This part keeps fingers out of a toothed-belt drive on an infeed. Two pulleys, 55 mm across their flanges, turn at 90 rpm with their shafts 320 mm apart, in front of a flat plate. The shafts end 38 mm from the plate, and one may shift 5 mm along the belt for tensioning. Measured from the point midway between the shafts, with x along the belt, two M4 pillars stand at (-187, -30) and (187, 30) mm, 40 mm high. Round the shaft that doesn't shift, four M6 screw heads, 10 mm across and 6 mm high, stand on the plate too; the outermost is centred at (-192.8, 8.8) mm. The guard must come off for belt changes. Five a year.

The plate already closes one side, so the guard is a shallow tray over the other: 1.5 mm DC01 sheet, laser cut, with four sides folded toward the plate. It measures 400 x 86 mm.

Inside, that leaves 11 mm beyond each pulley's flange, so the shaft can still move its 5 mm, and 14 mm beside it. The tightest spot is the outermost screw head: it reaches 197.8 mm and the end wall starts at 198.5 mm, so 0.7 mm is left. Play in the screw holes (0.25 mm) and the coating (0.1 mm) leave about 0.35 mm of that for the fold's error. That isn't enough: a fold 1° too tight brings the rim of the 39 mm wall in by 0.7 mm, onto the screw head. The tray must grow by 1 mm at each end, to 402 mm, which leaves about 1.35 mm for the fold. The face rests on the pillars at 40 mm and clears the shaft ends by 2 mm. The rims stop 1 mm short of the plate: too narrow for a finger, yet the tray seats on its pillars and doesn't rock on its edges.

Two 4.5 mm holes in opposite corners match the pillars, so two M4 screws free it. Powder coating protects the sheet.

The part in FreeCAD (millimetres):

```python
"""Rear belt guard."""

import math
import FreeCAD as App
import Part
from FreeCAD import Vector

SHEET = 1.5
FEED_CENTRES = 320
BELT_GUARD, STANDOFF_H, STANDOFFS = (FEED_CENTRES + 80, 86), 40, [(s * (FEED_CENTRES / 2 + 27), s * 30) for s in (-1, 1)]
THREAD = {4: (0.7, 4.5, 8, 7, 3, 7, 3.2), 5: (0.8, 5.5, 9.5, 8.5, 4, 8, 4.7), 6: (1, 6.6, 11, 10, 5, 10, 5.2),
          8: (1.25, 9, 14, 13, 6, 13, 6.8), 10: (1.5, 11, 18, 16, 8, 16, 8.4)}
CLEAR = {d: row[1] for d, row in THREAD.items()}
X, Y, Z = Vector(1, 0, 0), Vector(0, 1, 0), Vector(0, 0, 1)


def pair(pitch, middle=0):
    return (middle - pitch / 2, middle + pitch / 2)


def holes(spots, way, d, depth):
    return [Part.makeCylinder(d / 2, depth, Vector(*spot), way) for spot in spots]


def folded(way, width, face, rim, t, span):
    """Sheet of thickness t folded down along two sides, bent with an inside radius of t."""
    def at(u, z):
        return Vector(span[0], u, z) if way.x else Vector(u, span[0], z)

    def line(a, b):
        return Part.LineSegment(at(*a), at(*b)).toShape()

    def bend(side, r):
        u, z = side * bend_u, bend_z
        k = r * math.sqrt(0.5)
        return Part.Arc(at(u + side * r, z), at(u + side * k, z + k), at(u, z + r)).toShape()

    outer = width / 2
    inner = outer - t
    bend_u, bend_z = outer - 2 * t, face - 2 * t
    outline = Part.Wire([
        line((-outer, rim), (-outer, bend_z)),
        bend(-1, 2 * t),
        line((-bend_u, face), (bend_u, face)),
        bend(1, 2 * t),
        line((outer, bend_z), (outer, rim)),
        line((outer, rim), (inner, rim)),
        line((inner, rim), (inner, bend_z)),
        bend(1, t),
        line((bend_u, face - t), (-bend_u, face - t)),
        bend(-1, t),
        line((-inner, bend_z), (-inner, rim)),
        line((-inner, rim), (-outer, rim)),
    ])
    return Part.Face(outline).extrude(way * (span[1] - span[0]))


def tray(w, h, face, rim):
    """A sheet at z = face, its four sides folded down to z = rim."""
    ends, sides = [folded(way, a, face, rim, SHEET, pair(b - 4 * SHEET)) for way, a, b in ((Y, w, h), (X, h, w))]
    return ends.fuse(sides).removeSplitter()


part = tray(*BELT_GUARD, STANDOFF_H + SHEET, 1)
part = part.cut(holes([(*p, STANDOFF_H) for p in STANDOFFS], Z, CLEAR[4], SHEET))

result = part
Part.show(result)
```
